- Lower clamp plate and nose floor of a 5-inch quadcopter frame. 500 a year, in a shop that routs and moulds.
- Datum: centre of the controller stack, x to the side, y to the tail, in mm.
- Arms lie on top. M3 screws pass up at (±24.3, -17.8), (±9, -19.5), (±20.7, 19.4) and (±15, 30.3).
- Controller screws: M3, 20 and 30.5 mm squares about the datum.
- Standoffs on top, M3: (±13.5, -77.7) and (±12, -30).
- Two 3 mm dowels at (±5, 0) locate the parts above and must stay in this plate.
- Two upright 2 mm camera plates, centred at x = ±13, with tabs at y = -71 (5.54 mm long, to be held tight) and y = -51.5 (5.5 mm, guided only). Tabs reach 1.8 mm down.
- Camera 20 mm wide, pivot at y = -66, 13 mm up; it tilts from level to 45° nose up. Its rear lower corner, 12 mm behind the pivot and 10 mm below it when level, swings at 15.6 mm radius.
- Each front motor lifts 16 N, 83 mm from its outer screw.

Each front arm brings 16 × 83 = 1.3 N m to its clamp, so the outline spreads into ears round the outer screws and stays narrow elsewhere. I rout it from 2.5 mm phenolic laminate; two windows on the centre line take out mass.

The dowel holes are reamed to 2.97 mm for a press fit. All screw holes are 3.2 mm.

The front tab slots are 5.5 mm long, which pinches the 5.54 mm tabs by 0.04 mm. A router leaves round corners, so these slots are relieved sideways and their ends stay square where the tab bears. The rear slots have plain round ends, longer than the tab, as they only guide.

The camera's corner swings 15.6 mm from a pivot only 13 mm up, so it would strike the floor. A window of 20.8 x 12 mm lets it dip through, with 0.4 mm a side.

CAD program (CadQuery, mm):

```python
"""Front bottom plate."""

import math

import cadquery as cq

BOTTOM_T = 2.5
SIDE_T = 2
M3_CLEAR = 3.2
CONTROLLER_SQUARES = (20, 30.5)  # flight controller and speed controller, M3, about the origin
DOWEL = (5, 0)
DOWEL_SEAT = 2.97
FRONT_EAR_NUT, REAR_EAR_NUT = (24.3, -17.8), (20.7, 19.4)
INNER_NUT = (9, -19.5)  # second screw of a front arm
NOSE_POST = (13.5, -77.7)
BROW_POST = (12, -30)
WAIST_POST = (15, 30.3)
FRONT_PLATE = [(0, -83.6, 20), (17, -81, 4), (17, -58, 6), (15.6, -54, 6), (15.6, -38.5, 26), (26.5, -23.8, 6), (30.8, -18, 5), (27.5, -11.5, 8),
               (21, -4, 14), (21, 11, 10), (26.3, 19, 6), (19, 29, 5), (19, 34, 3), (11, 34, 4), (0, 26, 8)]  # under the arms
FRONT_PLATE_WINDOWS = [[(0, -52, 2), (9, -39, 2), (0, -25, 2)], [(0, 8, 2), (7, 17, 2), (0, 23, 2)]]
CAMERA_W = 20
CAMERA_Y = -66
WELL_AT, WELL_W, WELL_L, WELL_R = 3.7, 20.8, 12, 2  # window in the floor, behind the pivot, into which the body's heel dips
INSERT_FLANGE_T = 2
SIDE_X = CAMERA_W / 2 + INSERT_FLANGE_T  # inner face of a side plate
FRONT_TAB = -5
REAR_TAB = 14.5
TAB_L = 5.5
TAB_PLAY = 0.1
SLOT_RELIEF = 1.9


def outline(corners):
    """A closed wire through (x, y, radius) corners."""
    points = [cq.Vector(x, y) for x, y, _ in corners]
    wire = cq.Workplane("XY")
    for i, (x, y, radius) in enumerate(corners):
        corner = points[i]
        back = (points[i - 1] - corner).normalized()
        ahead = (points[(i + 1) % len(points)] - corner).normalized()
        half_angle = back.getAngle(ahead) / 2
        start = corner + back * (radius / math.tan(half_angle))
        middle = corner + (back + ahead).normalized() * (radius / math.sin(half_angle) - radius)
        end = corner + ahead * (radius / math.tan(half_angle))
        wire = wire.lineTo(start.x, start.y) if i else wire.moveTo(start.x, start.y)
        wire = wire.threePointArc((middle.x, middle.y), (end.x, end.y))
    return wire.close()


def left(corners):
    return [(-x, y, r) for x, y, r in corners[::-1]]


def whole(half):
    """The corners of a symmetric outline, from its right half."""
    return half + left([c for c in half if c[0]])


def pairs(*places):
    return [(side * x, y) for x, y in places for side in (1, -1)]


def square(pitch, y=0):
    return pairs((pitch / 2, y - pitch / 2), (pitch / 2, y + pitch / 2))


def cut_tab_slots(plate):
    """The front slots have square ends, relieved sideways for the cutter; the rear ones only guide their tabs."""
    x, width = SIDE_X + SIDE_T / 2, SIDE_T + TAB_PLAY
    y, relief_y = CAMERA_Y + FRONT_TAB, (TAB_L - SLOT_RELIEF) / 2
    return (
        plate
        .pushPoints(pairs((x, y)))
        .rect(width, TAB_L - SLOT_RELIEF)
        .cutBlind(BOTTOM_T)
        .pushPoints(pairs((x, y - relief_y), (x, y + relief_y)))
        .slot2D(width + SLOT_RELIEF, SLOT_RELIEF)
        .cutBlind(BOTTOM_T)
        .pushPoints(pairs((x, CAMERA_Y + REAR_TAB)))
        .slot2D(TAB_L + width, width, 90)
        .cutBlind(BOTTOM_T)
    )


STACK_HOLES = [place for pitch in CONTROLLER_SQUARES for place in square(pitch)]
NUTS = pairs(FRONT_EAR_NUT, REAR_EAR_NUT, INNER_NUT)

part = outline(whole(FRONT_PLATE)).extrude(BOTTOM_T)
for half in FRONT_PLATE_WINDOWS:
    part = part.cut(outline(whole(half)).extrude(BOTTOM_T))
part = cut_tab_slots(part)

well = (
    cq.Workplane("XY")
    .box(WELL_W, WELL_L, BOTTOM_T, centered=(True, True, False))
    .edges("|Z")
    .fillet(WELL_R)
    .translate((0, CAMERA_Y + WELL_AT, 0))
)

result = (
    part.cut(well)
    .pushPoints(pairs(DOWEL))
    .circle(DOWEL_SEAT / 2)
    .cutBlind(BOTTOM_T)
    .pushPoints(NUTS + STACK_HOLES + pairs(NOSE_POST, BROW_POST, WAIST_POST))
    .circle(M3_CLEAR / 2)
    .cutBlind(BOTTOM_T)
)
```
